For bench trials, a powered shoe is filled with a foot form. This is its main piece, from heel to ball. Datum in mm: the form's heel end and its flat sole.
- It stands on a lid that slopes 14° down towards the toe, and slides along it as the shoe bends.
- A separate toe piece, 85 long from its hinge, makes the form 255 long, measured level. The hinge is a 4 mm pin, 40 long, at 172 from the heel and 12.8 above the sole. The toe's tongue is 26 wide and swings up to 35°.
- An ankle post is glued in, centred 35 from the heel, with its foot 24 above the sole. Its section is 49 long and 46 wide, with flat faces fore and aft and rounded flanks.
- Room at the ball: 94 wide.
- Handled often; no standing load.
- 30 a year.

Nobody stands on the form, so wood is strong enough. Cherry mills cleanly, takes a finish and does not scratch the lid. The body is carved from a glued-up block in three set-ups.

Its sections are half ellipses on a flat sole, up to 74 mm wide and 66 mm high. That is much slimmer than a real foot: at this length even a narrow one is about 90 mm wide at the ball. The form leaves 10 mm to each side there, but such a foot only about 2 mm, so the form does not show that a foot fits the shoe's width.

At the front a fork 40 mm wide takes the toe's tongue in a 27 mm slot, with 0.5 mm of play each side. The prongs are 6.5 mm thick and rounded at 7 mm radius about the pin, so the toe can turn. The pin's hole is 4.1 mm, drilled in a jig, so that the hinge stays square.

The post's socket follows its section with 0.25 mm for glue. Its corners are rounded to 5.5 mm for the cutter. It is about 26 mm deep at its centre, which holds the post upright. Two 9 mm blind holes are bored in the top of the instep.

The model, in CadQuery:

```python
"""Test foot."""

from math import cos, radians, sin
import cadquery as cq

HEEL_TOP = 74
CREASE_X = 47
LID_ANGLE = 14
HEEL_LID = 4
TOE_TOP = 36
TOE_LID = 6
PIN_HOLE = 4.1
FOOT_HEEL_X = 26
FOOT_ROWS = [(0, 20, 23), (3, 23.5, 27.5), (24, 33, 44), (48, 36.5, 56), (71, 37, 64), (95, 33.5, 66), (113, 30.5, 64.5), (162, 37, 45)]
FOOT_HOLES, FOOT_HOLE_D, FOOT_HOLE_FLOOR = (77, 129), 9, 45
LEG_AT = 35
LEG_FOOT = 24
LEG_TOP = 89
LEG_FACETS, LEG_FLANK = [(24.5, 0), (22.5, 7), (18.5, 15.5), (13.5, 20.5)], 23  # a quarter of the post's section: flats fore and aft, and a rounded flank
LEG_PLAY = 0.25
LEG_CORNER = 5.5
KNUCKLE_X = 196
KNUCKLE_HEIGHT = 12
KNUCKLE_RADIUS = 7
FORK_WIDTH, TONGUE_WIDTH, TONGUE_PLAY = 40, 26, 0.5
TOE_LID_TOP = TOE_TOP + TOE_LID
SLOPE = cq.Location((CREASE_X, 0, HEEL_TOP + HEEL_LID)) * cq.Location((0, 0, 0), (0, 1, 0), LID_ANGLE)
FOOT = SLOPE * cq.Location(((FOOT_HEEL_X - CREASE_X) / cos(radians(LID_ANGLE)), 0, 0))
KNUCKLE = cq.Location((KNUCKLE_X, 0, TOE_LID_TOP + KNUCKLE_HEIGHT))
KNUCKLE_IN_FOOT = (FOOT.inverse * KNUCKLE).toTuple()[0]


def arch(x, half, height):
    """A section of the test foot: half an ellipse on a flat sole."""
    crown = [(half * cos(radians(a)), height * sin(radians(a))) for a in range(0, 181, 15)]
    return cq.Workplane("YZ").workplane(offset=x).spline(crown, tangents=[(0, 1), (0, -1)]).close().val()


def knuckle_side(x, z, root):
    """A lug in the side view, from its root to the round end about the hinge."""
    return (
        cq.Workplane("XZ")
        .moveTo(root, z - KNUCKLE_RADIUS)
        .lineTo(x, z - KNUCKLE_RADIUS)
        .threePointArc((x + KNUCKLE_RADIUS, z), (x, z + KNUCKLE_RADIUS))
        .lineTo(root, z + KNUCKLE_RADIUS)
        .close()
    )


def foot_form():
    heel, middle, toe = (
        cq.Solid.makeLoft([arch(*row) for row in rows])
        for rows in (FOOT_ROWS[:2], FOOT_ROWS[1:-1], FOOT_ROWS[-2:])
    )
    return cq.Workplane(obj=heel).union(cq.Workplane(obj=middle)).union(cq.Workplane(obj=toe))


def leg_section():
    """The ankle post from above."""
    front = [*((x, -y) for x, y in reversed(LEG_FACETS[1:])), *LEG_FACETS]
    back = [(-x, -y) for x, y in front]
    return (
        cq.Workplane("XY")
        .polyline(front)
        .threePointArc((0, LEG_FLANK), back[0])
        .polyline(back)
        .threePointArc((0, -LEG_FLANK), front[0])
        .close()
    )


def leg_socket():
    return (
        leg_section()
        .offset2D(LEG_PLAY, "intersection")
        .extrude(LEG_TOP)
        .edges("|Z")
        .fillet(LEG_CORNER)
    )


front = FOOT_ROWS[-1][0]
knuckle_x, _, knuckle_z = KNUCKLE_IN_FOOT

fork = knuckle_side(knuckle_x, knuckle_z, front - 1).extrude(FORK_WIDTH / 2, both=True)
tongue_gap = (
    cq.Workplane("XY", origin=(front, 0, knuckle_z))
    .box(30, TONGUE_WIDTH + 2 * TONGUE_PLAY, 30, centered=(False, True, True))
)
pin_hole = (
    cq.Workplane("XZ")
    .center(knuckle_x, knuckle_z)
    .circle(PIN_HOLE / 2)
    .extrude(FORK_WIDTH, both=True)
)
foot_holes = (
    cq.Workplane("XY", origin=(0, 0, FOOT_HOLE_FLOOR))
    .pushPoints([(x, 0) for x in FOOT_HOLES])
    .circle(FOOT_HOLE_D / 2)
    .extrude(40)
)

result = (
    foot_form()
    .union(fork)
    .cut(tongue_gap)
    .cut(pin_hole)
    .cut(leg_socket().translate((LEG_AT, 0, LEG_FOOT)))
    .cut(foot_holes)
)
```
